Needed 80 times a year, this cap finishes the outer end of a door handle and spreads the force of its screw. It lies on the flat outer face of an 18 mm laminate cheek, centred on a 6.6 mm hole whose axis is 30 mm from the cheek's nearest edges. An M6 countersunk screw passes through it into the handle, tightened to 5 N m, and hands brush over it, so nothing sharp may stand out.

Under a bare countersunk head the laminate could split, so the cap takes the cone and presses flat on the cheek. I turn it from 6061 bar, drill and countersink it, and anodise it black against wear from hands.

The thickness follows from the screw: its cone is 3.4 mm deep, so a 3 mm disc would be cut through to a sharp edge. At 4 mm a short straight hole remains, and the head lies flush.

The diameter is 29 mm. A torque of 5 N m gives about 5/(0.2 x 0.006) = 4,200 N of clamping force. Over the ring's 626 mm² that is 6.7 MPa on the laminate, which is mild. The cap's edge stays 15.5 mm inside the cheek's. A 1 mm chamfer takes the sharpness off the outer rim.

CAD program (build123d, mm):

```python
"""Handle cap."""

from build123d import *

UP = (0, 0, 1)
CUT = Mode.SUBTRACT
CLEAR = {3: 3.4, 4: 4.5, 5: 5.5, 6: 6.6}
SUNK_HEAD = 2.24  # head diameter of ISO 10642, over the thread
HANDLE_CAP_D, HANDLE_CAP_T = 29, 4


def seat(point, way, along=None):
    """A place whose z points along way."""
    return Location(Plane(origin=point, x_dir=along, z_dir=way))


def contour(corners, mode=Mode.ADD):
    with BuildSketch() as shape:
        Polygon(*[corner[:2] for corner in corners], align=None)
        for u, v, *radius in corners:
            if radius:
                fillet(shape.vertices().sort_by_distance((u, v, 0))[0], radius[0])
    add(shape.sketch, mode=mode)


def turned(profile):
    """Revolves corners (radius, z) about z."""
    with BuildSketch(Plane.XZ) as section:
        contour(profile)
    revolve(section.sketch, axis=Axis.Z)


def bored(points, way, d, depth):
    """Flat-bottomed or through holes in the face that looks along way."""
    with Locations(*[seat(point, way) for point in points]):
        Cylinder(d / 2, depth, align=(Align.CENTER, Align.CENTER, Align.MAX), mode=CUT)


def countersunk(points, way, thread, depth, sink=0):
    """For ISO 10642 heads, which lie sink below the face."""
    bored(points, way, CLEAR[thread], depth)
    rim = SUNK_HEAD * thread / 2 + sink
    with Locations(*[seat(point, way) for point in points]):
        Cone(CLEAR[thread] / 2, rim, rim - CLEAR[thread] / 2, align=(Align.CENTER, Align.CENTER, Align.MAX), mode=CUT)


r = HANDLE_CAP_D / 2
with BuildPart() as cap:
    turned([(0, 0), (r, 0), (r, HANDLE_CAP_T - 1), (r - 1, HANDLE_CAP_T), (0, HANDLE_CAP_T)])
    countersunk([(0, 0, HANDLE_CAP_T)], UP, 6, HANDLE_CAP_T)

result = cap.part
```
